A hollow motor in an exoskeleton's joint drives turns a ball nut through this shaft, and the nut's 12 mm screw slides right through it; the same shaft serves hips and knees, 400 a year. With z up from the drive's deck, it carries two 30 x 42 x 7 angular contact bearings from z = 10 under an M30 x 1 lock nut, an encoder ring of 28 mm bore at z = 31 to 36, a glued rotor of 26 mm bore at z = 43 to 85, a 20 x 32 x 7 bearing from z = 90 and, at the knee, a brake disc with a 20 mm bore and flats 17 apart from z = 100 to 111. The nut is 24 mm across from z = 7 to 35, with an M20 x 1 nose 8 mm long above; thrust reaches 3.7 kN up and 6.3 kN down, torque 4 N m, and the floor below lies at z = 6.5.

All the seats must run true to each other, so the outer ones are turned in one chucking from heat-treated 42CrMo4 bar, stepping down from 34 mm to 20 so that every ring goes on from the top. The nut's bore opens at the other end and is set true to them.

A flange 3 mm thick sits under the thrust bearings, and the lock nut clamps their inner rings against it. The ball nut goes in from below against a shoulder and is held by its threaded nose, with an M3 set screw as a lock. Outside it the wall is 2 mm at its thinnest, and 6.3 kN load that with only about 40 MPa.

Torque is small, so I take mass out of the middle. The bore opens to 19 mm, and the outside is waisted to 23 mm between two lands that hold the rotor. Above, a 14 mm bore leaves the screw 1 mm all round. Every spindle gets the brake flats, so that one spare fits all drives.

The part in CadQuery (millimetres):

```python
"""Spindle."""

import cadquery as cq

K5 = 0.005  # on the radius of a shaft in a bearing
THRUST_Z = 10
STACK_Z = 43
TAIL_BEARING_Z = 90
NUT_Z = 7
NUT_L = 28
NUT_LOCK_Z = 39.5
SPINDLE_TOP, FLATS_Z, FLATS_AF = 111, 100, 17
WAIST_R, WAIST_Z = 11.5, (52, 76)  # the rotor is bonded on a land at each end
SPINDLE_OUT = [(16.6, NUT_Z), (17, 7.4), (17, THRUST_Z), (15 + K5, THRUST_Z), (15 + K5, 29.8), (14.2, 30.6), (13.98, 30.6), (13.98, STACK_Z), (12.98, STACK_Z),
               (12.98, WAIST_Z[0]), (WAIST_R, WAIST_Z[0]), (WAIST_R, WAIST_Z[1]), (12.98, WAIST_Z[1]), (12.98, 85.5),
               (12.5, 86), (11.5, 86), (11.5, TAIL_BEARING_Z), (10 + K5, TAIL_BEARING_Z), (10 + K5, SPINDLE_TOP - 0.5), (9.5, SPINDLE_TOP)]
SPINDLE_IN = [(12.4, NUT_Z), (12.02, 7.4), (12.02, NUT_Z + NUT_L), (10, NUT_Z + NUT_L), (10, 45), (9.5, 45), (9.5, 85), (7, 85), (7, SPINDLE_TOP)]

spindle = (
    cq.Workplane("XZ")
    .polyline([*SPINDLE_OUT, *reversed(SPINDLE_IN)])
    .close()
    .revolve(360, (0, 0, 0), (0, 1, 0))
)

# flats that drive the brake's disc
flats = (
    cq.Workplane("XY", origin=(0, 0, FLATS_Z))
    .pushPoints([(0, side * (12 + FLATS_AF / 2) / 2) for side in (-1, 1)])
    .rect(24, 12 - FLATS_AF / 2)
    .extrude(SPINDLE_TOP - FLATS_Z)
)

nut_lock = cq.Workplane("YZ", origin=(14, 0, NUT_LOCK_Z)).circle(3 / 2).extrude(-5)

result = spindle.cut(flats).cut(nut_lock)
```
